Field crews change three AA cells in a meter with bare or gloved hands and no tools. Design the cover. In mm, from the lower edge and centre line of its seat:
- Seat: 49.4 x 64.8, 1.5 deep, in a back wall 2 thick. The cells lie just inside.
- At the lower edge, two openings 8.6 wide at ±17 lead under the wall.
- Above the seat, an opening 18.6 wide ends at a firm edge 71.0 up. Behind it there are 18 of free depth.
- A folding stand, 4 thick, surrounds the cover and leaves 49.6 of width, up to 79 high. Nothing may stand out beyond it.
- It should open with 10 N or less.
- In a 1 m fall on the back, 69 g of cells push on it with about 225 N.
- 20,000 a year.

With no tools allowed, the cover hooks in at one end and latches at the other, all in one ABS moulding. Two tongues, 8 mm wide and 1.2 mm thick, reach 2.1 mm under the wall.

The latch is a U spring, 18 mm wide and 1.5 mm thick, folded into the free depth. Its legs are about 13.5 mm long, which makes them soft enough to pinch. A 0.8 mm barb catches behind the edge, and 0.4 mm of preload stops rattle. The leg ends stand 3.7 mm out, inside the stand's thickness, and serve as the grip for lifting the door.

The barb should come free at about 6 N, to be tested. The price is strength: the latch alone holds the door against an estimated 100 N, about 125 N short of a flat fall on the back. So the case's designer is asked for two turn buttons of hard stainless steel, 8 mm wide and 1.5 mm thick, on the back wall at ±15.5 and 69 mm up. They swing 3.5 mm over the cover's upper edge and take about 64 N each at the tip; an end turned up to 3.5 mm lets a glove move them. With 7.9 mm of button before the pivot and 4 mm behind it, that pulls on the pivot with about 190 N, so each turns on an M2.5 pan head screw through the wall, with a washer and locknut inside, set so that about 5 N at the turned-up end moves it. The tongues take the other 97 N, about 49 N each, which puts some 21 MPa in their necks.

The cells bend the cover with about 2.0 N·m. At 1.5 mm thick that would mean 109 MPa, where ABS bears about 40, and the cover would bow out of its seat. So it grows outward to 3 mm thick, which brings the stress down to 28 MPa. The thick part runs from 2 to 59 mm above the datum, short of the buttons' swing, and lies 0.5 mm in from each side, clear of the stand's legs. Its ends slope, the lower one to clear the folded stand as the cover tilts.

With both buttons shut, the cover holds the 225 N by these sums; a drop test must confirm it. With the buttons left open, or on a case without them, it still springs at about 100 N. The back wall has no buttons yet, so they must be added before the cover is made.

The part in OpenSCAD (millimetres):

```openscad
/*
Battery door. Two tongues hook under the shell; the barb on the U spring catches behind it.
Thumb and finger pinch the spring's two ends together, which stops it short of its yield, and lift the door by them.
The spring is drawn free, LATCH_PRELOAD into the shell's edge; 6 N free the barb.
In a fall, two turn buttons, still to be added to the back wall, hold the upper edge, and the thick part of the plate keeps it from bowing out.
The seat's lower edge lies at y = 32.4 and the back wall's outer face at z = -18; x = 0 is the centre line, and z points into the case.
*/

$fn = 96;
eps = 0.01;

HALF = 22;
WALL = 2;
RIB_DRAFT = 0.6;
PLAY = 0.1;
STAND_T = 4;
GAP = 0.3;
RUN = 0.15;
FLOOR = STAND_T - HALF;
DOOR_W = 49;
DOOR_ENDS = [32.5, 97];
DOOR_T = 1.5;
DOOR_R = 1;
THICK_T = 3;
THICK_ENDS = [34.4, 91.4];  // clear of the folded stand below and of the turn buttons above
THICK_SLOPE = 2;
THICK_INSET = 0.5;  // from each side, clear of the stand's legs
TONGUES = [-17, 17];
TONGUE_W = 8;
TONGUE_T = 1.2;
TONGUE_L = 2.2;
LATCH_W = 18;
LATCH_T = 1.5;
LATCH_BEND = 0.8;
LATCH_U = [99.5, -4.5];
LATCH_EDGE = 103.4;
LATCH_BARB = 0.8;
LATCH_PRELOAD = 0.4;
CATCH_Z = FLOOR + WALL + 2 * PLAY;  // the faces of the tongues and the barb that hold

y0 = DOOR_ENDS[0];
y1 = DOOR_ENDS[1];
uy = LATCH_U[0];
uz = LATCH_U[1];
edge = LATCH_EDGE + LATCH_PRELOAD;
bend = LATCH_BEND;
tab = GAP - HALF;

// half circle over the spring's bend, from the lower to the upper end in y
function bend_arc(r) =
    let (n = $fn / 2)
    [for (i = [0:n]) LATCH_U + r * [cos(180 - 180 * i / n), sin(180 - 180 * i / n)]];

function reversed(v) = [for (i = [len(v) - 1:-1:0]) v[i]];

// extrudes a profile drawn in y and z along x, half to each side
module extrude_x(width) {
    rotate([90, 0, 90])
        linear_extrude(height = width, center = true)
            children();
}

module latch_width() {
    inset = HALF * tan(RIB_DRAFT);
    translate([0, uy, -HALF])
        linear_extrude(height = HALF, scale = [1 - 2 * inset / LATCH_W, 1 - inset / LATCH_W])
            square([LATCH_W, 2 * LATCH_W], center = true);
}

module door() {
    translate([0, (y0 + y1) / 2, FLOOR])
        linear_extrude(height = DOOR_T)
            offset(r = DOOR_R)
                square([DOOR_W - 2 * DOOR_R, y1 - y0 - 2 * DOOR_R], center = true);
}

module thick() {
    extrude_x(DOOR_W - 2 * THICK_INSET)
        polygon([
            [THICK_ENDS[0], FLOOR + eps],
            [THICK_ENDS[0], FLOOR],
            [THICK_ENDS[0] + THICK_SLOPE, FLOOR + DOOR_T - THICK_T],
            [THICK_ENDS[1] - THICK_SLOPE, FLOOR + DOOR_T - THICK_T],
            [THICK_ENDS[1], FLOOR],
            [THICK_ENDS[1], FLOOR + eps],
        ]);
}

module tongue() {
    extrude_x(TONGUE_W)
        polygon([
            [y0, FLOOR + DOOR_T - eps],
            [y0 + DOOR_T, FLOOR + DOOR_T - eps],
            [y0 + DOOR_T, FLOOR + DOOR_T],
            [y0 + DOOR_T - 0.5, CATCH_Z + TONGUE_T],
            [y0 - TONGUE_L, CATCH_Z + TONGUE_T],
            [y0 - TONGUE_L, CATCH_Z],
            [y0, CATCH_Z],
        ]);
}

module latch() {
    intersection() {
        extrude_x(2 * LATCH_W)
            polygon(concat(
                [
                    [y1 - PLAY, FLOOR],
                    [y1 - PLAY / 2, tab],
                    [y1 + LATCH_T - RUN, tab],
                ],
                bend_arc(bend),
                [
                    [edge - LATCH_T - PLAY, CATCH_Z],
                    [edge - LATCH_T, tab],
                    [edge - PLAY, tab],
                    [edge, CATCH_Z],
                    [edge + LATCH_BARB, CATCH_Z],
                    [edge + LATCH_BARB, CATCH_Z + 0.4],
                    [edge - 0.6, CATCH_Z + 4],
                ],
                reversed(bend_arc(bend + LATCH_T))
            ));
        latch_width();
    }
}

union() {
    door();
    thick();
    for (x = TONGUES)
        translate([x, 0, 0])
            tongue();
    latch();
}
```
